Needed: 3,000 a year of the part that closes the top of an 8 bar air chamber and holds three levers. Heights are from its underside.

- Housing: it enters a 32 mm bore from below, meets the roof at 19.7 mm, and has a circlip beneath. A 3.1 mm hole in the roof at radius 10, 60° from the first lever, sets its angle.
- Rod: 11.93 mm, sliding 5.57 mm through the middle, sealed.
- Levers: 5.6 mm thick, at 0, 120 and 240°, on 3 × 16 mm pins at radius 12 and 16.7 mm up. Hubs 6.2 mm across; the arms swing toward the rod and upward.
- Rod's cross pin: at 180°, reaching radius 8.5, up to 3.5 mm thick. At assembly it must rest with its underside 6.1 mm up. It also holds the rod while the piston's screw is tightened to 2.5 N m.
- Each pivot takes 306 N inward and 214 N upward, or 263 N outward and 184 N downward; triple if one jaw blocks.
- The piston lands on the underside.
- Seals: O-rings, 29.5 × 1.5 mm toward the housing's bore and 12 × 2 mm round the rod.

The part is round, sealed inside and out, and slotted only at the top, so it is turned from 6061-T6 bar, milled, reamed and hard anodised for the sliding rod. At 31.9 mm it passes the bore.

Both seal grooves start 2 mm above the underside, below the forks. Each fork is 5.8 mm wide and 9.5 mm deep, between cheeks 3.1 mm thick. A notch beside each cheek lets the pin's drill start square.

The bore limits the metal round the pins: 2.2 mm toward the rim at a cheek's inner face, 1.3 mm at its outer face and 1.5 mm above. Shear above the pin is 214 / (4 × 3.1 × 1.5) = 12 MPa, or 35 MPa with one jaw blocked. The pins are pressed into 2.99 mm holes. These and the dowel's hole are plugged while the part is anodised, as the coat would close them by 0.025 mm and raise the press from 0.008–0.018 mm to 0.033–0.043 mm.

A 3.6 mm slot takes the rod's cross pin, and its floor sets the assembly height. A dowel hole in the top face clocks the carrier to the roof.

The model, in build123d:

```python
"""Lever carrier. Origin: middle of the underside. The first fork lies on +X.

ROOF_Z, CLIP_Z, PIVOT_Z, CARRIER_Z and STOP_SLOT_Z are heights above the housing's base, 30.6 mm below the origin.
"""

import math
from build123d import *

STROKE = 3.9  # of each jaw
JAWS = 3
ANODISE_UM = 25  # hard coat; half grows outward on each face, so a slot or bore closes by its thickness
ROD_PLAY = 0.045 + ANODISE_UM / 1000  # the rod runs with 0.045 in its reamed, coated bore
SLIP = 0.1  # of sealed seats where both pieces are anodised
EDGE = 0.3  # broken edges
LEAD, LEAD_L = 0.4, 0.8  # lead-in for seals and spigots: radial, axial
DRILL_POINT = 118
PIN_D, PIN_DRILL = 3, 2.8  # all pins and dowels
PRESS_D = PIN_D - 0.01  # reamed; holds an m6 pin with 0.008 to 0.018
REAM_RUNOUT = 0.6  # drilled beyond the reamer
BORE_D = 32  # honed
ROOF_Z = 50.3  # end of the bore
CLIP_Z = (1.8, 29.2)  # under the plug, under the carrier
CLIP_T = 1.2
HOME_GAP = 0.5  # a jaw that is pushed home stands so far inside its closed place, ready for its lever
PIVOT_R, PIVOT_Z = 12, 47.3  # as far in from the carrier's rim as the rod's arm allows
ROD_ARM, JAW_ARM = 8, 5.6
LEVER_T = 5.6
DRIVE_W = 5  # groove in the rod and slot in the jaw
LIFT = STROKE * ROD_ARM / JAW_ARM  # the piston's travel for one stroke of the jaws
OVERTRAVEL = 0.05  # of the piston at each end, for the play at the lever's heads and pin
END_PLAY = 0.2  # lets the circlip always enter its groove
CARRIER_Z = CLIP_Z[1] + CLIP_T + END_PLAY
CARRIER_H = ROOF_Z - CARRIER_Z
CARRIER_D = BORE_D - SLIP
FORK_GAP, FORK_GAP_H = LEVER_T + 0.2, 9.5  # for the lever
FORK_W, FORK_H, FORK_R, FORK_ROUND = 12, 6.5, 8.7, 1.5  # a notch on each side starts the pin's hole square
CARRIER_SEAL_Z = 2  # both grooves, above the underside
DOWEL_R, DOWEL_ANGLE = 10, 60
DOWEL_SEAT = 5
ROD_GROOVE = (15.3, 2.65)
CARRIER_GROOVE = (29.6, 2.15)
PLUG_Z = CLIP_Z[0] + CLIP_T
PLUG_H = 4.1
FLOOR_Z = PLUG_Z + PLUG_H  # of the air chamber
PISTON_Z = FLOOR_Z + OVERTRAVEL
PISTON_H = CARRIER_Z - OVERTRAVEL - LIFT - PISTON_Z
ROD_Z = PISTON_Z + PISTON_H  # its shoulder
ROD_BORE = 12
ROD_D = ROD_BORE - ROD_PLAY
WAIST_Z = PIVOT_Z - LIFT / 2 - DRIVE_W / 2 - ROD_Z
STOP_PIN_Z = WAIST_Z - 3.1
STOP_PIN_FREE = 3.5  # ISO 8752: the most that it measures outside its hole
STOP_SLOT_W, STOP_SLOT_R = STOP_PIN_FREE + 0.1, 10  # in the carrier; when coated, it still clears the pin's sprung end
STOP_SLOT_Z = ROD_Z + STOP_PIN_Z - PIN_D / 2 - HOME_GAP * ROD_ARM / JAW_ARM  # its floor sets the levers to the jaws' home
FROM_AXIS = (Align.MIN, Align.CENTER, Align.MIN)


def polar(radius, angle, z=0):
    return (radius * math.cos(math.radians(angle)), radius * math.sin(math.radians(angle)), z)


def point_length(d):
    """Length of a twist drill's point."""
    return d / 2 / math.tan(math.radians(DRILL_POINT / 2))


def section(points, plane=Plane.XZ):
    """A closed outline; on the usual plane its points are (radius, z)."""
    with BuildSketch(plane) as sketch:
        with BuildLine():
            Polyline(*points, close=True)
        make_face()
    return sketch.sketch


def groove(size, z, open_d):
    """Section of a ring groove (diameter, width) from z upward that opens to the diameter open_d."""
    d, width = size
    return section([(d / 2, z), (open_d / 2, z), (open_d / 2, z + width), (d / 2, z + width)])


def blind_hole(d, length, drill, drill_length):
    """A tapped or reamed hole along +Z, with the drilled hole beyond it."""
    with BuildPart() as hole:
        revolve(section([(0, 0), (d / 2, 0), (d / 2, length), (drill / 2, length), (drill / 2, drill_length),
                         (0, drill_length + point_length(drill))]), Axis.Z)
    return hole.part


outer, inner = CARRIER_D / 2, ROD_BORE / 2
with BuildPart() as carrier:
    revolve(section([(inner + EDGE, 0), (outer - EDGE, 0), (outer, EDGE), (outer, CARRIER_H - LEAD_L),
                     (outer - LEAD, CARRIER_H), (inner + EDGE, CARRIER_H), (inner, CARRIER_H - EDGE), (inner, EDGE)]), Axis.Z)
    revolve(groove(CARRIER_GROOVE, CARRIER_SEAL_Z, BORE_D), Axis.Z, mode=Mode.SUBTRACT)
    revolve(groove(ROD_GROOVE, CARRIER_SEAL_Z, ROD_D), Axis.Z, mode=Mode.SUBTRACT)
    # Three forks: slot, a notch on each side, pin hole
    with Locations((0, 0, CARRIER_H - FORK_GAP_H)), PolarLocations(0, JAWS):
        Box(BORE_D, FORK_GAP, FORK_GAP_H, align=FROM_AXIS, mode=Mode.SUBTRACT)
    with BuildSketch(Plane.XY.offset(CARRIER_H)):
        with PolarLocations(FORK_R, JAWS), GridLocations(0, FORK_W + outer, 1, 2):
            RectangleRounded(outer, outer, FORK_ROUND, align=(Align.MIN, Align.CENTER))
    extrude(amount=-FORK_H, mode=Mode.SUBTRACT)
    with PolarLocations(PIVOT_R, JAWS), Locations((0, 0, PIVOT_Z - CARRIER_Z)):
        Cylinder(PRESS_D / 2, FORK_W, rotation=(90, 0, 0), mode=Mode.SUBTRACT)
    # Slot for the rod's stop pin, opposite the first fork
    with BuildSketch(Plane.XY.offset(STOP_SLOT_Z - CARRIER_Z)):
        SlotOverall(STOP_SLOT_R, STOP_SLOT_W, align=(Align.MAX, Align.CENTER))
    extrude(amount=CARRIER_H, mode=Mode.SUBTRACT)
    # The dowel stands in the face that bears on the housing, and so takes the piston screw's torque in shear
    with Locations(Pos(polar(DOWEL_R, DOWEL_ANGLE, CARRIER_H)) * Rot(180, 0, 0)):
        add(blind_hole(PRESS_D, DOWEL_SEAT, PIN_DRILL, DOWEL_SEAT + REAM_RUNOUT), mode=Mode.SUBTRACT)

result = carrier.part
```
